A screw-driving fixture has a lid that the operator swings up to load work. This piece carries the lid's hinge and stops it when open. Datum: middle of the table's rear edge, on its top face; y forward, z up.

- Table: 4.5 mm holes, countersunk from below, at (±40, 5) and (±65.2, 18).
- Lid: 160 mm wide, 10 mm thick; hinge axis at y 18, z 35. Two slots, 10.4 mm wide, at x ±65.2. Shoulder screws come from outside, with M3 threads starting at x ±70.2.
- The lid must rest open at 98° and stay there against 2.6 N at its knob, 228 mm from the axis. It holds two 12 × 8 mm magnets at x ±38, 14 mm from the axis, 1 mm under its top face.
- The nest ends at y 29; a screw passes overhead at z 74.
- 400 a year.

One milled piece of 6061 does both jobs, so hinge axis and stop can't drift apart.

Two lugs, 10 mm wide, enter the lid's slots with 0.2 mm a side and are tapped M3 right through for the shoulder screws. Behind them stands a wall 160 mm wide and 10 mm thick, flush with the table's rear edge.

The wall's height sets the opening angle. Its front edge lies 8 mm behind the axis and 21 mm above it, and a lid with 5 mm on each side of the axis touches that edge at 98°. So the lid leans past its balance point. The top, at z 56, stays 18 mm under the passing screw.

For the holding force the wall has two blind seats, 12.1 mm across, at x ±38 and 13 mm above the axis. They are cut from behind and leave a 1 mm skin, so magnets glued in face the lid's own without showing in front.

Four M4 threads from below, two of them under the lugs, hold it down.

CAD program (CadQuery, mm):

```python
"""Hinge bar. The brief's datum lies at (0, 129, 12) here, and y runs to the rear."""

import cadquery as cq

BOTH = (-1, 1)
PITCH = {3: 0.5, 4: 0.7, 5: 0.8, 6: 1, 8: 1.25, 12: 1.75}
DECK_Y = (-132, 129)
DECK_T = 12
NEST_TOP = 42
LID_W, LID_Y, LID_T = 160, (-127, 116), 10
PIVOT_Y, PIVOT_Z, LUG_W = LID_Y[1] - LID_T / 2, NEST_TOP + LID_T / 2, 10
PIN_SHOULDER = 10
LID_PLAY = 0.2
LUG_X = LID_W / 2 + LID_PLAY - PIN_SHOULDER - LUG_W / 2
BAR_T, BAR_TOP = 10, 68
BAR_SCREWS = [(s * x, y) for s in BOTH for x, y in ((40, DECK_Y[1] - BAR_T / 2), (LUG_X, PIVOT_Y))]
HOLD_MAGNET, HOLD_X, HOLD_ARM, HOLD_SKIN = (12, 8), 38, 13, 1  # two pairs of magnets keep the lid open against 2.6 N at its knob

BAR_HOLDS = [(s * HOLD_X, PIVOT_Z + HOLD_ARM) for s in BOTH]

front = DECK_Y[1] - BAR_T
bar = (
    cq.Workplane("XY", origin=(0, front, DECK_T))
    .box(LID_W, BAR_T, BAR_TOP - DECK_T, centered=(True, False, False))
    .edges("|Y and >Z")
    .fillet(4)
)

lugs = (
    cq.Workplane("XY", origin=(0, PIVOT_Y - 5, DECK_T))
    .pushPoints([(s * LUG_X, 0) for s in BOTH])
    .box(LUG_W, front - (PIVOT_Y - 5), NEST_TOP + LID_T - DECK_T, centered=(True, False, False))
)
bar = bar.union(lugs)

lid_pins = (
    cq.Workplane("YZ", origin=(0, PIVOT_Y, PIVOT_Z))
    .circle(3 / 2)
    .extrude(LUG_X + LUG_W / 2, both=True)
)
magnet_seats = (
    cq.Workplane("XZ", origin=(0, DECK_Y[1], 0))
    .pushPoints(BAR_HOLDS)
    .circle((HOLD_MAGNET[0] + 0.1) / 2)
    .extrude(BAR_T - HOLD_SKIN)
)
screws = cq.Workplane("XY", origin=(0, 0, DECK_T)).pushPoints(BAR_SCREWS)
threads = screws.circle(4 / 2).extrude(10)
# the tap drill runs on under the thread
tap_drills = screws.circle((4 - PITCH[4]) / 2).extrude(10 + 2 * PITCH[4])

result = bar.cut(lid_pins).cut(magnet_seats).cut(threads).cut(tap_drills)
```
